This panel closes the back of a control cabinet, 142.5 mm wide and 339.5 high, and carries its mains, air and cooling units (50 a year). From the lower corner at the left wall (across, up), M4 screws fix it at 12.5 across, 34, 179 and 319 up, and at 40 and 124 across, 6 up; the side cover needs two M4 threads, 12.5 mm in from the rear face, 29 and 204 up. From 321 up, that corner is taken by the cabinet top's own flange for the cover. Units, with vertical screw pitch: 80 mm fan (96, 249), M4 on a 71.5 square, needing airflow and a finger guard; C14 inlet (34, 42), opening 20 x 28, M3 threads at 40; breaker (34, 102), 12 x 18, M4 at 32; filter (40, 160), M4 at 26; valve (78, 152), M4 at 16; regulator (116, 136), M4 at 18; 12 mm air bulkhead (78, 92); M4 earth stud (118, 30).

Nearly everything here is a hole, so laser-cut sheet is the natural choice: one pass cuts them all. DC01 at 1.5 mm folds well and takes clinch nuts.

One fold is enough. A 20 mm flange on the cover's side stiffens the tall edge and holds the cover's two M4 clinch nuts. It stops 19.5 mm short of the panel's top, 1 mm below the flange of the cabinet's top. The other edges stay flat, and the left and bottom ones are screwed to what lies behind them.

The fan's guard is cut into the panel, which saves a bought grille. Ten slots, each 4 mm wide at 7 mm pitch, fill a 74 mm circle. They keep fingers out and leave about 2,400 mm² open, roughly two thirds of the fan's blade area.

The inlet is screwed on from outside, so its two holes take M3 clinch nuts. Fan, breaker, filter, valve and regulator have threads of their own, so their screws need only 4.5 mm clearance holes. After brushing, the panel is powder coated, with the seats of the earth stud and the noise filter masked so that they make contact.

The model, in build123d:

```python
"""Rear panel. It carries the mains and air inlets and the fan, whose guard is cut into it.

x runs across and z up. The lower corner at the left wall is at x = 304, z = 36, and the outer face at y = 0.
"""

from build123d import *

CLEARANCE = {2.5: 2.9, 3: 3.4, 4: 4.5, 5: 5.5, 6: 6.6}
CLINCH_HOLE = {3: 4.2, 4: 5.4, 5: 6.4}
EDGE_BREAK = 0.25  # on milled outlines, and on the cut edges of sheet that is too large to tumble
LEFT = (-1, 0, 0)
FRONT = (0, -1, 0)
BASE_H = 20
FOOT_H = 16
DECK_Z = FOOT_H + BASE_H
SHEET_T, SHEET_R, FLANGE = 1.5, 1.5, 20
FOLD = SHEET_T + SHEET_R
CAB_LEFT, CAB_RIGHT, CAB_FRONT, CAB_REAR = 304, 448, 2, 498
COVER_X = CAB_RIGHT - SHEET_T
TOP_Z = 377
CLEAT = 12
CLEAT_Z = DECK_Z + CLEAT / 2
PANEL_SCREW_XS = (344, 428)
NUT_INSET = 12.5  # clinch nuts from the outer face of the next wall
COVER_SCREWS = {"front": [(CAB_FRONT + NUT_INSET, z) for z in (65, 190)], "top": [(y, TOP_Z - NUT_INSET) for y in (140, 300, 460)],
                "rear": [(CAB_REAR - NUT_INSET, z) for z in (65, 240)]}
WALL_NUT_ZS = (70, 215, 355)
FAN_AT = (400, 285)
FAN_PITCH = 71.5
GRILLE_D = 74
GRILLE_SLOT = 4
GRILLE_PITCH = 7
INLET_AT, INLET_CUT, INLET_PITCH = (338, 78), (20, 28), 40  # IEC 60320 C14
BREAKER_AT, BREAKER_CUT, BREAKER_PITCH = (338, 138), (12, 18), 32
FILTER_AT, FILTER_PITCH, VALVE_AT, VALVE_PITCH = (344, 196), 26, (382, 188), 16
REGULATOR_AT = (420, 172)
REGULATOR_PITCH = 18
BULKHEAD_AT, BULKHEAD_HOLE, STUD_AT = (VALVE_AT[0], 128), 12.5, (422, 66)


def grid(across, along, at=(0, 0)):
    """The four corners of a hole pattern."""
    return [(at[0] + i * across / 2, at[1] + k * along / 2) for i in (-1, 1) for k in (-1, 1)]


def pair(at, pitch):
    """Two holes, one above the other."""
    return [(at[0], at[1] + k * pitch / 2) for k in (-1, 1)]


UNIT_SCREWS = [*grid(FAN_PITCH, FAN_PITCH, FAN_AT), *pair(BREAKER_AT, BREAKER_PITCH), *pair(FILTER_AT, FILTER_PITCH), *pair(VALVE_AT, VALVE_PITCH)]
REGULATOR_SCREWS = pair(REGULATOR_AT, REGULATOR_PITCH)
REAR_SCREWS = [(CAB_LEFT + NUT_INSET, z) for z in WALL_NUT_ZS] + [(x, CLEAT_Z) for x in PANEL_SCREW_XS]


def holes(points, d):
    """Round holes in the open sketch."""
    with Locations(*points):
        Circle(d / 2, mode=Mode.SUBTRACT)


def fold(start, end, along, down, t=SHEET_T, r=SHEET_R):
    """A square bend in sheet whose sharp outer corner would run from start to end; its legs go along and down."""
    with BuildSketch(Plane(start, along, Vector(along).cross(Vector(down)))) as arc:
        with Locations((r + t, r + t)):
            Circle(r + t)
            Circle(r, mode=Mode.SUBTRACT)
        Rectangle(r + t, r + t, align=Align.MIN, mode=Mode.INTERSECT)
    run = Vector(end) - Vector(start)
    extrude(arc.sketch, run.length, dir=run.normalized())


def break_edges(sheet, t=SHEET_T, also=(), but=lambda edge: False):
    """Breaks the cut edges of the open sheet piece on both sides. Holes for screws and clinch nuts stay sharp."""
    cut = [face for face in sheet.faces() if 2 * face.area < t * sum(edge.length for edge in face.edges())]
    rim = {edge for face in cut for edge in face.edges() if not edge.is_closed and (edge.length > t or edge.geom_type == GeomType.CIRCLE)}
    flats = [face for face in sheet.faces().filter_by(GeomType.PLANE) if face not in cut]
    chamfer([edge for face in flats for edge in face.edges() if edge in rim and not but(edge)] + list(also), EDGE_BREAK)


def span(x0, x1, y0, y1, mode=Mode.ADD):
    """A rectangle in the open sketch, by its edges."""
    with Locations(((x0 + x1) / 2, (y0 + y1) / 2)):
        Rectangle(x1 - x0, y1 - y0, mode=mode)


brushed = True

flange_top, slots = TOP_Z - FLANGE - 1, GRILLE_D // GRILLE_PITCH
with BuildPart() as panel:
    with BuildSketch(Plane.XZ):
        span(CAB_LEFT, COVER_X - FOLD, DECK_Z, TOP_Z - SHEET_T)
        holes(REAR_SCREWS + UNIT_SCREWS + REGULATOR_SCREWS, CLEARANCE[4])
        holes(pair(INLET_AT, INLET_PITCH), CLINCH_HOLE[3])
        holes([BULKHEAD_AT], BULKHEAD_HOLE)
        holes([STUD_AT], 4)
        for at, cut in ((INLET_AT, INLET_CUT), (BREAKER_AT, BREAKER_CUT)):
            with Locations(at):
                RectangleRounded(*cut, 1, mode=Mode.SUBTRACT)
        for k in range(slots):
            rise = (k - (slots - 1) / 2) * GRILLE_PITCH
            with Locations((FAN_AT[0], FAN_AT[1] + rise)):
                SlotOverall(round((GRILLE_D**2 - 4 * rise**2) ** 0.5), GRILLE_SLOT, mode=Mode.SUBTRACT)
    extrude(amount=SHEET_T)
    fold((COVER_X, 0, DECK_Z), (COVER_X, 0, flange_top), LEFT, FRONT)
    with BuildSketch(Plane.YZ.offset(COVER_X)):
        span(-FLANGE, -FOLD, DECK_Z, flange_top)
        holes([(y - CAB_REAR, z) for y, z in COVER_SCREWS["rear"]], CLINCH_HOLE[4])
    extrude(amount=-SHEET_T)
    if brushed:
        break_edges(panel, but=lambda edge: abs(edge.center().Z - flange_top) < SHEET_T)  # the flange's top end is shut in

result = panel.part
```
